This plate is the floor of a quadcopter's electronics bay, lies on the four arm roots and carries a 2 kg load on 20 mm straps, which pull 47 N in all at full thrust. From the craft's centre, with y to the nose, M3 screws hold posts at (±21, 151.5), (±21, ±58), (±16.2, −148) and (±49.9, ±54.8), and the electronics at (±15.25, ±15.25). Press nuts, 4.28 mm over a 2.4 mm long knurl, sit at (±24, 0) and 45 mm out on each diagonal; they must not stand proud below. A video transmitter has M2 screws on a 20 mm square about (0, −99.5), and two 2 mm thick camera cheeks stand at (±10.5, 140) on tabs 11.5 mm long. On each diagonal a plug socket begins at 84 mm and must slide 5 mm inward. The craft needs 400 a year.

The plate has to be stiff, flat and light, with many accurate holes, so it is routed from carbon-epoxy sheet with 2 and 1.5 mm cutters. At 3 mm it is thicker than the 2.4 mm knurls, which therefore stay clear of the arms. Their holes are 4.2 mm, a press of 0.08 mm.

Long slots near the edges leave rails 3.8 mm wide for the load straps. Two straps over four rails put 12 N on each: 12 × 50/4 over 5.7 mm³ is 26 MPa.

Each corner is cut square across the diagonal at 78.5 mm, which gives the plug socket 5.5 mm of travel for the 5 mm it needs. The slots for the camera cheeks have small cross cuts at their ends, because a round cutter would otherwise leave corners that stop a square tab. Three 14 × 3 mm slots take cable ties. Two windows open the plate between the arms.

The part in CadQuery (millimetres):

```python
"""Lower plate."""

import math
import cadquery as cq

ARMS = {"front right": 45, "front left": 135, "rear left": 225, "rear right": 315}
LOWER_T = 3
M2_CLEAR = 2.2
M3_CLEAR = 3.2
ARM_W = 18
ARM_BOLT_R = 45
CORNER_R, CORNER_T = 74, 3.5  # deck corner posts, along and across the arm
FILLER_BOLT_X = 24
STACK = 30.5  # 30.5 mm flight stack pattern, M3
NOSE_POST, DECK_POST, TAIL_POST = (21, 151.5), (21, 58), (16.2, -148)
TRAY = 20
TRAY_Y = -99.5
NOSE = [(0, 146.5, 35), (19.5, 154.7, 3), (24.2, 154.7, 3), (24.2, 128, 1.5), (34.5, 117, 1)]
TAIL = [(34.5, -112, 1), (26, -122, 1.5), (26, -145.5, 4), (20.5, -153.3, 4), (13.5, -153.3, 3.5), (9.5, -145.5, 5)]
DECK_SIDE = [(34.5, 71, 27), (55, 59.5, 6)]
WAIST = (28.5, 11.2, 3)
WAIST_WINDOW_END = (46, 28.7, 3)
CORNER_CUT_R = 78.5  # the lower plate stops here on each arm, so that the arm socket can be drawn off its pins
FRONT_RAIL_SLOT = [(26, 60, 1.1), (30.7, 64.5, 1.1), (30.7, 114.7, 1.1), (26, 120, 1.1)]
REAR_RAIL_SLOT = [(26, -62, 1.1), (26, -114.5, 1.1), (30.7, -109.5, 1.1), (30.7, -67, 1.1)]
LOWER_HOLES, LOWER_HOLE_D = [(0, 90), (0, -124)], 13
TIE_SLOT_YS, TIE_SLOT = (-72, 105, 112), (14, 3)
PRESS_NUT_HOLE = 4.2
CAMERA_W = 19
CAMERA_Y = 140
CHEEK_T = 2
TAB_L = 11.5
TAB_PLAY = 0.1
SLOT_RELIEF = (3.8, 1.6)
CHEEK_X = (CAMERA_W + CHEEK_T) / 2


def turned(x, y, angle):
    c, s = math.cos(math.radians(angle)), math.sin(math.radians(angle))
    return x * c - y * s, x * s + y * c


def flip_x(corners):
    return [(-c[0], *c[1:]) for c in reversed(corners) if c[0]]


def flip_y(corners):
    return [(c[0], -c[1], *c[2:]) for c in reversed(corners) if c[1]]


def pair(x, y):
    return [(x, y), (-x, y)]


def four(x, y, about=0):
    return [*pair(x, about + y), *pair(x, about - y)]


def outline(corners):
    """A plate through corners (x, y, radius)."""
    points = [cq.Vector(x, y) for x, y, _ in corners]
    wire = cq.Workplane("XY")
    for i, (point, (_, _, radius)) in enumerate(zip(points, corners)):
        back = (points[i - 1] - point).normalized()
        ahead = (points[(i + 1) % len(points)] - point).normalized()
        half_angle = back.getAngle(ahead) / 2
        setback = radius / math.tan(half_angle)
        start, end = point + back * setback, point + ahead * setback
        middle = point + (back + ahead).normalized() * (radius / math.sin(half_angle) - radius)
        wire = wire.lineTo(start.x, start.y) if i else wire.moveTo(start.x, start.y)
        wire = wire.threePointArc((middle.x, middle.y), (end.x, end.y))
    return wire.close().extrude(LOWER_T)


CORNER_POST = turned(CORNER_R, CORNER_T, 45)
BAY_POSTS = [*pair(*NOSE_POST), *four(*DECK_POST), *pair(*TAIL_POST)]
CORNER_POSTS = four(*CORNER_POST)
ARM_BOLTS = [*[turned(ARM_BOLT_R, 0, a) for a in ARMS.values()], *pair(FILLER_BOLT_X, 0)]
STACK_HOLES = four(STACK / 2, STACK / 2)
TRAY_HOLES = four(TRAY / 2, TRAY / 2, TRAY_Y)

half = [*NOSE, *DECK_SIDE, *flip_y(DECK_SIDE), *TAIL]
window = [WAIST, WAIST_WINDOW_END, *flip_y([WAIST, WAIST_WINDOW_END])]
plate = outline(half + flip_x(half))
for opening in (FRONT_RAIL_SLOT, REAR_RAIL_SLOT, window):
    plate = plate.cut(outline(opening)).cut(outline(flip_x(opening)))

plate = (
    plate.pushPoints(pair(CHEEK_X, CAMERA_Y))
    .rect(CHEEK_T + TAB_PLAY, TAB_L)
    .cutBlind(LOWER_T)
    # cross cuts, so that the ends are flat for the tab
    .pushPoints(four(CHEEK_X, (TAB_L - SLOT_RELIEF[1]) / 2, CAMERA_Y))
    .slot2D(*SLOT_RELIEF)
    .cutBlind(LOWER_T)
    .pushPoints([(0, y) for y in TIE_SLOT_YS])
    .slot2D(*TIE_SLOT)
    .cutBlind(LOWER_T)
    .polarArray(CORNER_CUT_R + 2, 45, 360, len(ARMS))
    .rect(4, 2 * ARM_W)
    .cutBlind(LOWER_T)
)

for places, d in ((BAY_POSTS + CORNER_POSTS + STACK_HOLES, M3_CLEAR), (ARM_BOLTS, PRESS_NUT_HOLE), (TRAY_HOLES, M2_CLEAR), (LOWER_HOLES, LOWER_HOLE_D)):
    plate = plate.pushPoints(places).circle(d / 2).cutBlind(LOWER_T)

result = plate
```
